- Keeps the inner rings of two taper roller bearings apart on an overhung elbow journal, so that their preload can be set at assembly.
- Journal: 50 mm.
- Bearings: 50 × 80 × 20 mm. Their outer rings sit against a 10 mm wide shoulder of 72 mm bore, so the inner rings also stand about 10 mm apart.
- The inner rings' facing ends are flat from 50 to 58 mm across.
- Bought shim rings are available for fine setting.
- An M12 screw clamps the stack with about 70 kN.
- Runs in grease, with no relative motion.
- One per robot, 400 a year.

Machining and bearing tolerances add up, so a ring made exactly 10 mm long would leave the preload to chance. This one is 9 mm long and leaves about 1 mm for shims, which the fitter chooses by measurement.

It is turned from C45 bar. The 50.2 mm bore slides over the journal without locating on it. The 58 mm outside matches the flat ends of the bearing rings and stays 7 mm clear of the shoulder's bore all round.

The clamp puts 70,000 / 663 mm² = 106 MPa on the ring, so soft steel is enough. The outer edges are broken by only 0.3 mm, to keep the end faces wide.

CAD program (CadQuery, mm):

```python
"""Elbow spacer."""

import cadquery as cq

ELBOW_BEARING_BORE = 50
HUB_SHOULDER = 10
SHIM = 1

name = "elbow spacer"

result = (
    cq.Workplane("XY")
    .circle(58 / 2)
    .extrude(HUB_SHOULDER - SHIM)
    .edges("%CIRCLE")
    .chamfer(0.3)
    .faces(">Z")
    .workplane()
    .hole(ELBOW_BEARING_BORE + 0.2)
)
```
